This door closes the battery bay under a toy's base, and 20,000 are needed a year. Measured from the middle of the bay, the opening at the rim is 71.1 x 88.7 mm inside walls 1.5 mm thick (their draft brings this to 70.4 x 88 mm and 2.2 mm at the bay's roof, 38 mm up), and M3 threaded inserts sit on the long centreline 49.5 mm to each side; the surrounding cover leaves a gap of 75.2 x 92.8 mm, with round-ended ears 11.8 mm wide that reach 110.8 mm overall. Two D cells of 100 g each lie along the bay with their undersides 3.4 mm above its rim, the floor is 5.5 mm below that rim, and the door must hold the cells up when the toy is dropped, open only with a tool and match the green polystyrene base.

The door has to close the bay, carry two cells and stay clear of the floor. I mould it in HIPS, like the base, so that colour and surface match.

The plate is 2 mm thick and 74.4 x 92 mm, so it rests on the bay's walls. Round ears 11 mm wide carry it out to the inserts, with 3.4 mm holes for the M3 screws. That leaves 3.5 mm below the plate for the screw heads.

Two cross ribs stand 12 mm high and are hollowed for the cells, down to 3.4 mm under each. They lie 25 mm each side of the middle, so both bear under each 61.5 mm cell. They are 70.2 mm long in an opening of 71.1 mm, so they guide the door in to within 0.5 mm on each side; the screws, with 0.2 mm of play all round in their holes, then locate it. At 1.4 mm they are thinner than the plate, which limits sink marks on the outside. All features draw along one line, so the mould needs no slides.

A plain 2 mm plate, with cross ribs 3.4 mm high and 20 mm from the middle, would be too weak for a drop: only the screws hold the door, 99 mm apart, and cross ribs don't stiffen it along that span. If the toy lands on an edge of its base and stops at 100 g (a fall of 0.85 m, stopped in 8.5 mm), the cells press with 196 N and would bend such a plate to 98 x 29.5 / 49.6 = 58 MPa, against about 25 MPa for HIPS. The cells also lie 17.4 mm to each side of the line between the screws, which would bend the door across that line to 98 x 17.4 / 32 = 53 MPa at the tops of the cross ribs, and ears 2 mm thick would bend at the plate's edge to 98 x 3.5 / 7.3 = 47 MPa.

So a pair of lengthwise ribs, 12 mm high and 1.4 mm thick, runs between the cells and takes the load straight to the ears. Ribs out at the sides would take little of it, because the screws hold only the middle. With the cross ribs 25 mm from the middle, the pair sees 98 x 24.5 / 129 = 19 MPa. The cross ribs rise along the cells' undersides to 12 mm between the cells, which leaves 98 x 8.4 / 41 = 20 MPa at the worst place, 9 mm from the line between the screws. Both sums count only 40 mm of the plate as working with the ribs.

The ears are 4 mm thick, with the extra 2 mm on the outside, and run on like that under the plate to 38 mm from the middle; a 7 mm recess round each screw head lets the screws sit on the plate itself. The ears are worst off where the pair of ribs ends, 5.6 mm from the screws: 98 x 5.6 / 29.3 = 19 MPa, with the plate beside them left out. They stay 1.5 mm clear of the floor. As the thickest part of the door, they set its cooling time in the mould.

The part in FreeCAD (millimetres):

```python
"""Battery door. The origin is at the middle of the bay, on the plate's outer face; z points into the bay, whose rim is at z = 2.
CELL_Z and BAY_RIM are heights above the floor."""

import math

import FreeCAD as App
import Part
from FreeCAD import Vector

M3_CLEAR = 3.4
CELL_D = 34.2
CELL_L = 61.5
CELL_PITCH = 34.8
BAY_AT = (22, 2)
BAY_W = 70.4
BAY_L = 88
BAY_RIM = 5.5
CELL_Z = 26
DOOR_T, DOOR_EAR, DOOR_BOSS_D = 2, 5.5, 11
DOOR_SCREWS = [(BAY_AT[0], BAY_AT[1] + s * (BAY_L / 2 + DOOR_EAR)) for s in (-1, 1)]
RIB_T, RIB_H, RIB_DRAFT = 1.4, 12, 0.55
PAD_T, PAD_START, HEAD_ROOM_D = 2, 38, 7      # the pads under the ears begin so far from the middle
DRAFT = 2
INNER_R = 0.005      # the corners between plate and ears are all but sharp on the outer face and widen with the draft


def line(a, b):
    return Part.LineSegment(a, b).toShape()


def arc(a, b, c):
    return Part.Arc(a, b, c).toShape()


def door_outline(grow=0.0, z=0.0):
    w, l, r = BAY_W / 2 + 2 + grow, BAY_L / 2 + 2 + grow, 3 + grow
    ear_r, ear_y = DOOR_BOSS_D / 2 + grow, BAY_L / 2 + DOOR_EAR
    inner_r = INNER_R - grow
    cx, cy = DOOR_BOSS_D / 2 + INNER_R, BAY_L / 2 + 2 + INNER_R
    k = math.sqrt(0.5)
    edges = []
    for s in (1, -1):
        def p(x, y):
            return Vector(s * x, s * y, z)

        edges += [
            line(p(w, r - l), p(w, l - r)),
            arc(p(w, l - r), p(w - r + r * k, l - r + r * k), p(w - r, l)),
            line(p(w - r, l), p(cx, l)),
            arc(p(cx, l), p(cx - inner_r * k, cy - inner_r * k), p(ear_r, cy)),
            line(p(ear_r, cy), p(ear_r, ear_y)),
            arc(p(ear_r, ear_y), p(0, ear_y + ear_r), p(-ear_r, ear_y)),
            line(p(-ear_r, ear_y), p(-ear_r, cy)),
            arc(p(-ear_r, cy), p(-cx + inner_r * k, cy - inner_r * k), p(-cx, l)),
            line(p(-cx, l), p(r - w, l)),
            arc(p(r - w, l), p(r - w - r * k, l - r + r * k), p(-w, l - r)),
        ]
    return Part.Wire(edges)


def pad_outline(s, grow=0.0, z=0.0):
    r, start, end = DOOR_BOSS_D / 2 + grow, PAD_START - grow, BAY_L / 2 + DOOR_EAR
    a, b = Vector(s * r, s * start, z), Vector(s * r, s * end, z)
    c, d = Vector(-s * r, s * end, z), Vector(-s * r, s * start, z)
    return Part.Wire([line(a, b), arc(b, Vector(0, s * (end + r), z), c), line(c, d), line(d, a)])


def rib(width, length, x, y):
    inset = RIB_H * math.tan(math.radians(RIB_DRAFT))
    wires = []
    for d, z in ((0, DOOR_T), (inset, DOOR_T + RIB_H)):
        w, l = width / 2 - d, length / 2 - d
        wires.append(Part.makePolygon([
            Vector(x - w, y - l, z), Vector(x + w, y - l, z),
            Vector(x + w, y + l, z), Vector(x - w, y + l, z),
            Vector(x - w, y - l, z)]))
    return Part.makeLoft(wires, True, True)


inset = DOOR_T * math.tan(math.radians(DRAFT))
door = Part.makeLoft([door_outline(), door_outline(-inset, DOOR_T)], True, True)

# pads that thicken the ears on the outside, with room for the screw heads
inset = PAD_T * math.tan(math.radians(DRAFT))
pads = []
for s in (-1, 1):
    pad = Part.makeLoft([pad_outline(s), pad_outline(s, -inset, -PAD_T)], True, True)
    head_room = Part.makeCone(HEAD_ROOM_D / 2, HEAD_ROOM_D / 2 + inset, PAD_T,
                              Vector(0, s * (BAY_L / 2 + DOOR_EAR), 0), Vector(0, 0, -1))
    pads.append(pad.cut(head_room))
door = door.multiFuse(pads).removeSplitter()

# ribs that hold the cells up and guide the door in
door = door.multiFuse([rib(BAY_W - 0.2, RIB_T, 0, s * 25) for s in (-1, 1)]).removeSplitter()

# hollows for the cells
for s in (-1, 1):
    door = door.cut(Part.makeCylinder(
        CELL_D / 2, CELL_L,
        Vector(s * CELL_PITCH / 2, -CELL_L / 2, CELL_Z - BAY_RIM + DOOR_T), Vector(0, 1, 0)))

# a pair of ribs between the cells takes their load to the ears
door = door.multiFuse([rib(RIB_T, BAY_L - 0.2, s * (RIB_T + 2) / 2, 0) for s in (-1, 1)]).removeSplitter()

for x, y in DOOR_SCREWS:
    door = door.cut(Part.makeCylinder(
        M3_CLEAR / 2, PAD_T + DOOR_T + 2, Vector(x - BAY_AT[0], y - BAY_AT[1], -PAD_T - 1)))

result = door
Part.show(result)
```
